A 2.55 kg battery drops into a metal bay from above, and its long sides must not rattle or chafe. This piece protects one long side.

Measured from the bay's mid-height, the flat of the side wall runs from −20.8 to +20.8 mm. The wall then bends away, and the edge of the upper frame plate stands flush with it from 23.5 to 25.0 mm. That plate's opening is 206 mm long with 8 mm corner radii. The wall has lightening holes 24 mm across. Between wall and battery there is 3 mm, and the pack must still slide in by hand. Two straps, each 20 mm wide and 1 mm thick, run up this side of the pack in the same gap.

With the aircraft on its side, the whole battery, 25 N, leans on this piece. The battery's middle lies 18.5 mm above the bay's mid-height. Yearly need: 400.

The pack needs something soft between it and the metal wall and plate edge, so this is a flat foam pad, laser cut and stuck to the wall.

Of the 3 mm gap the foam takes 2 mm, which leaves 1 mm. The two straps fill that where they run, which keeps the pack from rattling; there it slides in along the straps, held up taut, and the foam gives where the fit is tight. The pad is 45.8 mm high. It starts at the lower end of the wall's flat and runs up to the top of the upper plate, because that plate's edge is what the battery meets first on its way in.

It is 190 mm long, 8 mm short of the opening at each end, so it stays off the rounded corners and lies flat. Its own corners are rounded to 3 mm. The battery's middle is only 6.5 mm below the pad's top, so its weight bears on the upper 19.6 mm, and first through the straps: 25 N / (2 × 20 × 19.6 mm) is about 32 kPa, and twice that at the top edge. A soft open-cell foam would go flat there, so the pad is to be cut from medium closed-cell EPDM sponge rubber, which takes about 35 to 60 kPa to lose a quarter of its thickness. It must have no neoprene blended in, since that gives off hydrogen chloride under the laser. The foam bridges the wall's holes without support.

CAD program (CadQuery, mm):

```python
"""Side liner, drawn lying flat: x runs along the wall, and y is the height from the bay's mid-height."""

import cadquery as cq

PLATE_T = 1.52
ROOT_D = 41.275
ROOT_CLAMP = dict(bore=ROOT_D, high=23.5, half=28.5, bolts=25)
FRAME_IN = ROOT_CLAMP["high"]
FRAME_OUT = FRAME_IN + PLATE_T
BATTERY = (84, 200, 80)
PAD_T = 2
WELL_PLAY = 1
WELL, WELL_CORNER = [size + 2 * (WELL_PLAY + PAD_T) for size in BATTERY[:2]], 8
WALL_T = 1.21
WALL_R = 1.5
WALL_HIGH = FRAME_IN - WALL_R - WALL_T  # half the web, up to where the flanges begin to bend
long = WELL[1]

liner = (
    cq.Workplane("XY")
    .center(0, (FRAME_OUT - WALL_HIGH) / 2)
    .rect(long - 2 * WELL_CORNER, FRAME_OUT + WALL_HIGH)
    .extrude(PAD_T)
    .edges("|Z")
    .fillet(3)
)

result = liner
```
